A soft pouch on the back of a worn lifting aid shields its battery from rain and knocks. This part is the pouch's bottom.

- The pouch is 118 mm wide. Its back panel's rear face is the datum; the floor is sewn on there and reaches 49 mm to the pouch's outer front.
- The pouch wall is 2 mm thick, stands on the floor's edge along both sides and the front, and is sewn to it. It turns the front corners at 6 mm outside radius.
- The tab that closes the pouch's flap is webbing, 25 mm wide and 1 mm thick. It runs down the middle of the front, turns under the floor and is sewn to the front 5 mm of its underside.
- A rigid battery dock, 104 × 38 mm with 4 mm corners, rises through the floor. Its centre is 24 mm from the datum, midway across.
- The finished pouch is lowered over the dock by hand.
- The battery's weight rests on the dock, not on the floor.
- Units are rained on and hosed down.
- 200 a year.

With the battery standing on the dock, the floor only has to close the gap round it, hold the wall in shape and anchor the flap's tab. It is therefore a flat frame of 2 mm coated fabric, cut by laser, which seals the edges against fraying and needs no die.

The opening is 105 × 39 mm with 4.5 mm corners. That leaves 0.5 mm all round the dock: enough to lower the pouch over it, and little enough to keep coarse dirt out. Water and finer grit still pass.

The opening fixes what remains for sewing: 6.5 mm at each side, 5.5 mm at the front and 4.5 mm at the back. The side and front strips are wider than the 2 mm wall that stands on them. The rear strip, which is sewn to the back panel, is the narrowest, so its seam must be placed with care.

The front corners have the wall's own 6 mm radius, so the edges meet flush. The rear corners stay square against the flat back panel.

The part in OpenSCAD (millimetres):

```openscad
/*
Pouch floor.

Y points forward, to the wearer. The datum, the back panel's rear face, lies at y = -2, and the dock's centre at
y = AXIS_Y + DOCK_X = -26. The floor's underside is at z = 0.
*/

$fn = 96;

CLOTH_T = 2;  // coated fabric of the pouch
AXIS_Y = -40;
DOCK_X = 14;
DOCK_W = 104;
DOCK_D = 38;
POUCH_W = 118;
POUCH_D = 51;

module rounded(length, width, radius, at = [0, 0]) {
    translate(at)
        offset(r = radius)
            square([length - 2 * radius, width - 2 * radius], center = true);
}

// The pouch's outline, rounded at its two rear corners
module pouch_outline() {
    r = 4 + CLOTH_T;
    hull() {
        for (side = [-1, 1])
            translate([side * (POUCH_W / 2 - r), -POUCH_D + r])
                circle(r);
        translate([-POUCH_W / 2, -POUCH_D + r])
            square([POUCH_W, POUCH_D - r - CLOTH_T]);
    }
}

module pouch_floor_sketch() {
    difference() {
        pouch_outline();
        rounded(DOCK_W + 1, DOCK_D + 1, 4.5, [0, AXIS_Y + DOCK_X]);
    }
}

linear_extrude(CLOTH_T)
    pouch_floor_sketch();
```
